A hand knob sets a robotic mower's cutting height, and the cutter's weight tries to turn it back with 80 N mm; this spring must hold each of five positions with at least 200 N mm and still let a hand click through. It presses down on the flat rim of a wheel, in radial notches with 40° flanks centred at 20 mm radius, and a rounded nose of 4 mm radius sinks 1 mm into them. It is held by two 2.9 mm screws on bosses whose tops lie 4 mm above the rim, 27 and 38 mm from the notch along the tangent, with 10 mm free above the bosses. The place is dry but may see condensation, from -10 to 50 °C. Yearly need: 100,000.

Holding torque sets the force: 15 N on a 40° flank at 20 mm gives 15 x 0.84 x 20 = 252 N mm, three times what the weight asks.

A leaf 8 mm wide and 0.8 mm thick, free for 24 mm from the screw head, has about 14 N/mm. It is shown as it sits in a notch; formed 3° further down at the root, it is preloaded by about 1.1 mm, which gives the 15 N. Climbing out adds 1 mm and brings it to 29 N, or 29 x 24.25 / 0.85 = 830 MPa. That takes spring strip, so I use hard-rolled stainless 301, which also stands condensation. It is blanked first and then bent.

The arm slopes down at 8° and ends in a V-shaped nose with 45° sides. They are steeper than the notch, so only the round nose touches, and it slides in both directions. Two holes in line keep the leaf from turning on its bosses.

The model, in build123d:

```python
"""Detent spring. Seated it presses with 15 N, and its notch holds 250 N mm without friction, three times what the cutter's weight asks; 29 N and 830 MPa at the crest."""

import math
from build123d import *

CLEAR = {2.9: 3.4, 3.5: 4.2, 4.2: 5.0}
CAM_X = -228
DETENT_TOP = 116
LEAF = (8, 0.8)
LEAF_BEND = 3.2
LEAF_ARM = 22
LEAF_SLOPES = (8, 45)
DETENT_R = 20
NOTCH_SINK = 1
LEAF_Z = 120
DETENT_SCREWS = [(CAM_X - DETENT_R, LEAF_ARM + y) for y in (5, 16)]


def tan(degrees):
    return math.tan(math.radians(degrees))


def peg(x, y, d, z0, z1, draft=0.6, on=Plane.XY):
    """A round boss or hole, d across at z0, narrowing toward z1."""
    at, h = Plane((x, y, z0), x_dir=(1, 0, 0), z_dir=(0, 0, z1 - z0)), abs(z1 - z0)
    return on * (Solid.make_cone(d / 2, d / 2 - h * tan(draft), h, at) if draft else Solid.make_cylinder(d / 2, h, at))


def holes(places, d, z0, z1, draft=0.0):
    return [peg(x, y, d, z0, z1, draft) for x, y, *_ in places]


def leaf_line():
    """The corners of the detent spring's middle line, from its foot to its tip; the nose lies on x = 0."""
    (arm, nose), thick, r = LEAF_SLOPES, LEAF[1], LEAF_BEND + LEAF[1] / 2
    low = DETENT_TOP - NOTCH_SINK - LEAF_Z + thick / 2 - r * (math.hypot(1, tan(nose)) - 1)
    knee = (thick / 2 - LEAF_ARM * tan(arm) - low) / (tan(nose) - tan(arm))
    return [(-DETENT_SCREWS[1][1] - 4, thick / 2), (-LEAF_ARM, thick / 2), (-knee, low + knee * tan(nose)), (0, low), (4, low + 4 * tan(nose))]


wide, thick = LEAF
with BuildPart() as leaf:
    with BuildLine():
        FilletPolyline(*((x, 0, z) for x, z in leaf_line()), radius=LEAF_BEND + thick / 2)
    with BuildSketch(Plane((leaf_line()[0][0], 0, thick / 2), x_dir=(0, 1, 0), z_dir=(1, 0, 0))):
        Rectangle(wide, thick)
    sweep()
    add(holes([(-y, 0) for _, y in DETENT_SCREWS], CLEAR[2.9], -1, 2), mode=Mode.SUBTRACT)

result = leaf.part
```
